Where a robot's tilting mast cover meets the fabric bellows below it, a joining piece must keep rain from running inside. The cover is a box of 5052 aluminium sheet, 192 × 100 outside and 189 × 97 inside, that ends square at its foot. The mast runs down through cover and bellows, and the cover is lowered over the mast's head, which is 184.4 × 92. The bellows' upper cuff is 232 × 256 outside, its top lies 4 mm below the cover's foot, and its middle is 38 mm behind the cover's; four M4 inserts sit in its long sides, 80 mm before and behind the cuff's middle and 14 below the cover's foot. The fabric tugs as the mast tilts 10° each way, and ten are wanted a year.

Water should always pass from an upper piece to the outside of a lower one, as on roof tiles. So this is a tray turned upside down, whose rim laps over the cuff and drips outside it.

It is 5052 sheet, 2 mm thick, laser-cut with four sides folded down and the corners welded shut. Outside it measures 236 × 260 × 22 mm; inside it fits the 232 × 256 cuff and covers its top 18 mm.

The opening is 189.6 × 97.6 mm, just over the cover's inside. The cover's 1.5 mm walls therefore stand on the tray's top, where a weld closes the joint all round. The opening lies 38 mm forward of the tray's middle, as the bellows asks.

Four 4.5 mm holes in the long sides take the cuff's screws, so the fabric's tug goes into the rim in shear.

The part in CadQuery (millimetres):

```python
"""Collar. A tray, upside down, whose rim laps over the bellows' upper cuff and sheds the mast's rain outside it; z = 0 is its top."""

import math
import cadquery as cq

SIDES = (1, -1)  # left, right
CLEAR = {3: 3.4, 4: 4.5, 5: 5.5, 6: 6.6, 8: 9, 10: 11, 12: 13}
SEAM = 0.15  # each edge of a welded seam stands back by this
EDGE = 0.3
SHELL_T = 2
BELLOWS_Y = 147
COLLAR = (236, 260)
COLLAR_Z = 935
CUFF_H = (27, 22)
COLLAR_SCREW_Y = 80
TOP_CUFF = [size - 2 * SHELL_T for size in COLLAR]
COLLAR_SCREW_Z = COLLAR_Z - 14
PROBE_Y = 80
COVER_X = 94.5
COVER_FRONT = -19.5
COVER_BACK = 77.5


def rim(reach, length):
    """The rim on the +x side with its bend; its inner face is at x = reach. Its cut edges are broken by EDGE."""
    inner, outer = SHELL_T, 2 * SHELL_T  # radii of the bend
    x, z = reach - inner, -outer  # centre of the bend
    c = math.sqrt(0.5)
    wall = (
        cq.Workplane("XY", origin=(reach, 0, -CUFF_H[1]))
        .box(SHELL_T, length - 2 * SEAM, CUFF_H[1] - outer, centered=(False, True, False))
        .faces("|X")
        .edges("not >Z")
        .chamfer(EDGE)
    )
    bend = (
        cq.Workplane("XZ")
        .moveTo(x, z + inner)
        .lineTo(x, z + outer)
        .threePointArc((x + outer * c, z + outer * c), (x + outer, z))
        .lineTo(x + inner, z)
        .threePointArc((x + inner * c, z + inner * c), (x, z + inner))
        .close()
        .extrude(length / 2 - inner, both=True)
    )
    return wall.union(bend)


result = cq.Workplane("XY", origin=(0, 0, -SHELL_T)).box(
    TOP_CUFF[0] - 2 * SHELL_T, TOP_CUFF[1] - 2 * SHELL_T, SHELL_T, centered=(True, True, False)
)
for i in range(4):
    across, along = (TOP_CUFF[0], TOP_CUFF[1]) if i % 2 == 0 else (TOP_CUFF[1], TOP_CUFF[0])
    result = result.union(rim(across / 2, along).rotate((0, 0, 0), (0, 0, 1), 90 * i))

opening = (
    cq.Workplane("XY", origin=(0, PROBE_Y - BELLOWS_Y + (COVER_FRONT + COVER_BACK) / 2, 0))
    .rect(2 * COVER_X + 0.6, COVER_BACK - COVER_FRONT + 0.6)
    .extrude(-SHELL_T)
    .edges("|Z")
    .fillet(2)
)
screws = (
    cq.Workplane("YZ")
    .pushPoints([(k * COLLAR_SCREW_Y, COLLAR_SCREW_Z - COLLAR_Z) for k in SIDES])
    .circle(CLEAR[4] / 2)
    .extrude(COLLAR[0] / 2 + 1, both=True)
)
result = result.cut(opening).cut(screws)
```
